Each side of a forklift's control box is closed by one of these, and the box, about 40 kg in all, hangs from the pair. Depths run back from the box's front face, heights from its middle.

- It fits inside a folded 2 mm shell, 434 mm high inside with 2 mm inner corners, and reaches back to a door frame at 165 mm.
- Six M6 screws come from the supporting leg outside, at depths of 12 and 38 mm and heights of -189, -61 and +67. They reach 10 mm past the leg.
- Cables enter from the leg through 22 mm grommets, 25 mm deep, at -125 and +148. The left side uses only the upper one.
- A status lamp (120 deep, +176) and an emergency stop (107 deep, -165) need 22.5 mm holes.
- 400 a year, preferably all alike.

This is where the box's weight passes into the legs, so it is thicker than the shell. A 6 mm plate gives M6 screws one diameter of thread, and tapping the plate does away with nuts inside a crowded box. Twelve screws share about 400 N, so strength is no issue.

The plate is 434 mm high and 163 mm deep, which fills the space between the shell's front wall and the door frame. Its two front corners have a 2.5 mm radius, a little more than the shell's inner bends, so it seats flat before it is welded in.

All the holes are symmetrical through the thickness, so the same plate serves both sides. The one cable hole that the left side does not use gets a rubber plug, which is cheaper than keeping two versions. S235 is laser-cut with every hole in place, tapped, and powder-coated with the box, with plugs in the M6 threads to keep the powder out.

CAD program (build123d, mm):

```python
"""Box end, drawn where it sits on the truck: the box's front face is at x = -720 and its middle at y = 1512. Depths run toward -X, heights toward +Y."""

import functools
from build123d import *

POST_X = -745
TUBE_SCREW = 13
BOX_SCREW_Z = (1323, 1451, 1579)
BOX_ENTRY_Z = (1387, 1660)
ENTRY_D = 22
BOX_BACK, BOX_FRONT, BOX_Z, BOX_H, BOX_T, BOX_END_T = -895, -720, 1512, 438, 2, 6
FRAME_X = BOX_BACK + 2 * BOX_T
BOX_DEEP = BOX_FRONT - FRAME_X - BOX_END_T
STATUS_LAMP = (-840, 1688)
STOP_BUTTON = (-827, 1347)
UP = (0, 0, 1)
SIDES = (-1, 1)
ON_BASE = (Align.CENTER, Align.CENTER, Align.MIN)
S235 = "mild steel S235"
GREY = "#45484e paint"
PIECES = {}


def piece(**entry):
    def listed(make):
        make = functools.cache(make)
        make.title = make.__name__[5:].replace("_", " ").capitalize()
        PIECES[make.title] = entry if "bought" in entry else {"folder": make.__name__[5:], **entry}
        return make
    return listed


def made(material, finish, **words):
    return piece(material=material, finish=finish, **words)


def outline(*points):
    """A sketch through (x, y) or (x, y, radius)."""
    with BuildSketch() as sketch:
        Polygon(*[p[:2] for p in points], align=None)
        for x, y, r in (p for p in points if len(p) == 3):
            fillet(sketch.vertices().sort_by_distance((x, y, 0))[0], r)
    return sketch.sketch


def plate(t, *points, mode=Mode.ADD):
    extrude(outline(*points), t, dir=UP, mode=mode)


def boss(d, z0, z1, spots=((0, 0),), place=Location(), mode=Mode.ADD):
    with Locations(*[place * Pos(*spot, z0) for spot in spots]):
        Cylinder(d / 2, z1 - z0, align=ON_BASE, mode=mode)


def holes(d, spots=((0, 0),), place=Location(), reach=700):
    boss(d, -reach, reach, spots, place, Mode.SUBTRACT)


def tube_screws(x, heights):
    return [(x + s * TUBE_SCREW, z) for z in heights for s in SIDES]


@made(S235, GREY)
def make_box_end():
    back, front, half = BOX_FRONT - BOX_DEEP, BOX_FRONT - BOX_T, BOX_H / 2 - BOX_T
    with BuildPart() as part:
        plate(BOX_END_T, (back, BOX_Z - half), (front, BOX_Z - half, 2.5), (front, BOX_Z + half, 2.5), (back, BOX_Z + half))
        holes(6, tube_screws(POST_X, BOX_SCREW_Z))
        holes(ENTRY_D, [(POST_X, z) for z in BOX_ENTRY_Z])
        holes(22.5, [STATUS_LAMP, STOP_BUTTON])  # IEC 60947-5-1 mounting holes
    return part.part


result = make_box_end()
```
